A robot cleaner rests its nose on a small castor, and hair will find it. We need the part that holds the roller and swivels.

Take the swivel axis and the floor as datum. The roller is 22 mm in diameter and 10 mm wide, on a 3 mm steel pin, so its axis lies 11 mm up. The castor turns inside a round cup in the chassis: 17 mm radius at its mouth, z = 11, 16.6 mm at its flat ceiling, z = 31. A 5 mm steel stem rises through a plain hole in that ceiling; its lower end has a head 8 mm wide and 1.4 mm thick.

The load is up to 6 N while driving. The castor must follow every change of direction by itself, on dusty and wet floors, with grease at assembly only. 100,000 a year.

To follow by itself the roller must trail the swivel, and the cup limits by how much. With 4.5 mm of trail the roller's rear reaches 4.5 + 11 = 15.5 mm from the axis, which leaves 1.5 mm to the cup's wall.

Acetal slides well on the greased chassis and ignores water, so the fork is its own thrust bearing: a collar 9.6 mm wide meets the cup's ceiling at z = 31. It is injection moulded, with a side pin for the roller's cross hole.

Two cheeks, 2.7 mm thick at the root, hang from a 3 mm disc. They stand 10.4 mm apart there and open slightly downward, so the roller has about 0.3 mm on each side. They end 6.5 mm above the floor.

The stem is pressed in from below, 0.05 mm tight, through 7 mm of disc and collar. Its head then bears on the disc's underside and still clears the roller by 0.6 mm. The roller's pin is pressed into both cheeks, so only the roller turns.

The model, in build123d:

```python
"""Castor fork."""

from math import acos, degrees, radians, tan
from build123d import *

WALL = 2
DRAFT = 1
RIB_DRAFT = 0.6
LEAD_IN = 0.3
LAND = 2.9
GRIP = 0.05
SIDES = (1, -1)
CUT, KEEP = Mode.SUBTRACT, Mode.INTERSECT
PIN_D = 3
CUP_Z = 31
FORK_R = 13
FORK_Z = (6.5, 24)
CHEEK_X = (5.2, 7.9)
ROLLER_R = 11
TRAIL = 4.5
STEM_D = 5


def slope(angle):
    return tan(radians(angle))


def prism(shape, z0, z1, draft=DRAFT, mode=Mode.ADD, both=False, plane=Plane.XY):
    faces = [face if face.normal_at().Z > 0 else -face for face in shape.faces()]
    solid = extrude(faces, amount=abs(z1 - z0), taper=draft, mode=Mode.PRIVATE)
    solid = plane * Pos(0, 0, z0) * (solid if z1 > z0 else solid.mirror(Plane.XY))
    add([solid, solid.mirror(Plane.YZ)] if both else solid, mode=mode)


def outline(*corners):
    """A polygon; a third number rounds that corner."""
    if sum(a[0] * b[1] - a[1] * b[0] for a, b in zip(corners, corners[1:] + corners[:1])) < 0:
        corners = corners[::-1]
    with BuildSketch() as sketch:
        Polygon(*(c[:2] for c in corners), align=None)
        for x, y, r in (c for c in corners if len(c) > 2 and c[2]):
            fillet(sketch.vertices().sort_by_distance((x, y, 0))[0], r)
    return sketch.sketch


def oblong(x, y, r=0):
    return outline((x[0], y[0], r), (x[1], y[0], r), (x[1], y[1], r), (x[0], y[1], r))


def belt(lobes, grow=0):
    """The outline that a band takes round circles (centre, radius) which stand in a row."""
    with BuildSketch() as sketch:
        for (a, ra), (b, rb) in zip(lobes, lobes[1:]):
            line = Vector(b) - Vector(a)
            ways = [line.normalized().rotate(Axis.Z, s * degrees(acos((ra - rb) / line.length))) for s in SIDES]
            add(outline(*(tuple(Vector(c) + w * (r + grow))[:2] for c, r, w in ((a, ra, ways[0]), (b, rb, ways[0]), (b, rb, ways[1]), (a, ra, ways[1])))))
        for centre, r in lobes:
            with Locations(centre):
                Circle(r + grow)
    return sketch.sketch


def block(x, y, z, r=0, draft=DRAFT, mode=Mode.ADD, both=False):
    prism(oblong(x, y, r), *z, draft, mode, both)


def across(shape, x, mode=Mode.ADD, both=False):
    """An outline in y and z, carried across from x[0] to x[1]."""
    prism(shape, *x, 0, mode, both, Plane.YZ)


def turned(profile, at=((0, 0),), span=(0, 360), mode=Mode.ADD):
    """A profile of (radius, z) turned about upright axes."""
    solid = revolve(Plane.XZ * outline(*profile), Axis.Z, span[1] - span[0], mode=Mode.PRIVATE)
    with Locations(*at):
        add(solid.rotate(Axis.Z, span[0]), mode=mode)


def posts(points, d, z0, z1, draft=RIB_DRAFT, mode=Mode.ADD):
    turned([(0, z0), (d / 2, z0), (d / 2 - abs(z1 - z0) * slope(draft), z1), (0, z1)], points, mode=mode)


def seats(points, d, z0, z1, through=False):
    """Fitting bores: a straight land, reached by a drafted mouth. A through bore has a mouth at each end and two lands."""
    for mouth, end in ((z0, (z0 + z1) / 2), (z1, (z0 + z1) / 2)) if through else ((z0, z1),):
        way = 1 if end > mouth else -1
        start = end - way * LAND
        r = d / 2 + (abs(start - mouth) - LEAD_IN) * slope(RIB_DRAFT)
        turned([(0, mouth), (r + LEAD_IN, mouth), (r, mouth + way * LEAD_IN), (d / 2, start), (d / 2, end), (0, end)], points, mode=CUT)


def fork_pin_hole():
    with BuildPart() as part:
        with Locations((0, TRAIL, ROLLER_R)):
            Cylinder((PIN_D - GRIP) / 2, 2 * FORK_R + 2, rotation=(0, 90, 0))
    return part.part


low, roof = FORK_Z
with BuildPart() as part:
    block(CHEEK_X, (-FORK_R, FORK_R), (roof, low - 1), draft=RIB_DRAFT, both=True)
    across(belt([((TRAIL, ROLLER_R), ROLLER_R - low), ((TRAIL / 3, roof + 1), 8.4)]), (-FORK_R, FORK_R), KEEP)
    turned([(0, roof), (FORK_R, roof), (FORK_R - 0.1, roof + 3, 1), (0, roof + 3)])
    posts([(0, 0)], STEM_D + 2 * WALL + 0.6, roof + 3, CUP_Z)
    seats([(0, 0)], STEM_D - GRIP, roof, CUP_Z, through=True)
    add(fork_pin_hole(), mode=CUT)

result = part.part
```
